This tube is the span of a quadcopter's front arm, between the folding root and the motor mount. Distances run from the fold pivot along the arm.

- Root: a shoulder at 10.5 mm, then an upright oval plug, 30.8 × 14.8 mm, 38 mm long.
- Tip: a shoulder at 222 mm, with a plug 14.8 mm wide and 20 mm high reaching back 38 mm.
- M2.5 screws enter both plugs from both sides at 17.5, 42.5, 189 and 214 mm, on the tube's middle line. Their 8 mm washers need flat seats.
- Three motor leads, 1.6 mm thick, run inside, below the tip plug.
- Rotor at 246 mm: 20 N upward. Handling: 40 N sideways at the same place.
- 300 a year, used outdoors; keep it light and cheap.

The plugs set the inside: an oval of 31 × 15 mm, which leaves 0.2 mm of play in all. With a 1 mm wall the outside is 33 × 17 mm. The oval's straight flanks are 16 mm high, so the 8 mm washers sit flat.

The sideways push is the worse load. At the 42.5 mm screw, 40 N × 203.5 mm over a section modulus of about 390 mm³ gives 21 MPa. 6063-T6 takes several times that. A carbon tube would be lighter but dearer, and at 47 g this one is light enough.

The tube is sawn from extruded profile to 211.5 mm, so that it fills the space between the shoulders. Four 2.8 mm holes are drilled through both flanks. They lie on the middle line, where the rotor's upward load stresses the wall least. Black anodising protects it.

The part in CadQuery (millimetres):

```python
"""Front tube."""

import cadquery as cq

M25_CLEAR = 2.8
FRONT_REACH = 246
TUBE_H, TUBE_W, TUBE_WALL = 33, 17, 1
TUBE_START, TUBE_SHORT = 10.5, 24  # from the pivot, and short of the rotor
ROOT_SCREWS = (17.5, 42.5)  # from the pivot
TIP_SCREWS = (57, 32)  # from the rotor


def arm_screws(reach):
    return [*ROOT_SCREWS, *[reach - s for s in TIP_SCREWS]]


reach = FRONT_REACH

tube = (
    cq.Workplane("YZ")
    .workplane(offset=TUBE_START)
    .slot2D(TUBE_H, TUBE_W, 90)
    .slot2D(TUBE_H - 2 * TUBE_WALL, TUBE_W - 2 * TUBE_WALL, 90)
    .extrude(reach - TUBE_SHORT - TUBE_START)
)
screws = (
    cq.Workplane("XZ")
    .pushPoints([(s, 0) for s in arm_screws(reach)])
    .circle(M25_CLEAR / 2)
    .extrude(TUBE_W, both=True)
)

result = tube.cut(screws)
```
